Each corner of a greenhouse trolley has a rubber buffer on its end face. This part lies on the outside of the rubber, takes the knock and holds the buffer on.

- The rubber is 150 × 75 mm and 25 mm thick, with 6 mm corner radii.
- Two M8 screws with 14 mm domed heads pass through the part, the rubber and the chassis, 90 mm apart on the long centre line.
- The trolley weighs up to 700 kg loaded and can meet a post or another trolley at 1 m/s.
- Workers brush past it, so nothing may be sharp.
- Wet, warm air. 1,200 a year.

Screw heads alone would sink into the rubber and tear it, and a post would hit one small spot. A plate over the whole face spreads both loads, so the outline follows the rubber: 150 × 75 mm with 6 mm corners.

It is 3 mm S235 sheet, laser cut with two 9 mm holes, 90 mm apart. It stays flat, with no folded rim, so that it can move inward as the rubber gives. Tumbling takes the edges off 1,200 pieces a year without handwork, and powder coating protects them from the damp.

The part in build123d (millimetres):

```python
"""Bumper plate."""

from functools import cache
from build123d import *

SHEET = 3.04
CLEAR = {3: 3.2, 5: 5.5, 6: 6.6, 8: 9, 10: 11, 12: 13.5}  # clearance hole for each screw size
BUMPER = (150, 75)
BUMPER_BOLTS = 90
CUT = Mode.SUBTRACT


def bumper(t):
    with BuildPart() as layer:
        with BuildSketch():
            RectangleRounded(*BUMPER, 6)
            with GridLocations(BUMPER_BOLTS, 0, 2, 1):
                Circle(CLEAR[8] / 2, mode=CUT)
        extrude(amount=t)
    return layer.part


@cache
def make_bumper_plate():
    return bumper(SHEET)


result = make_bumper_plate()
```
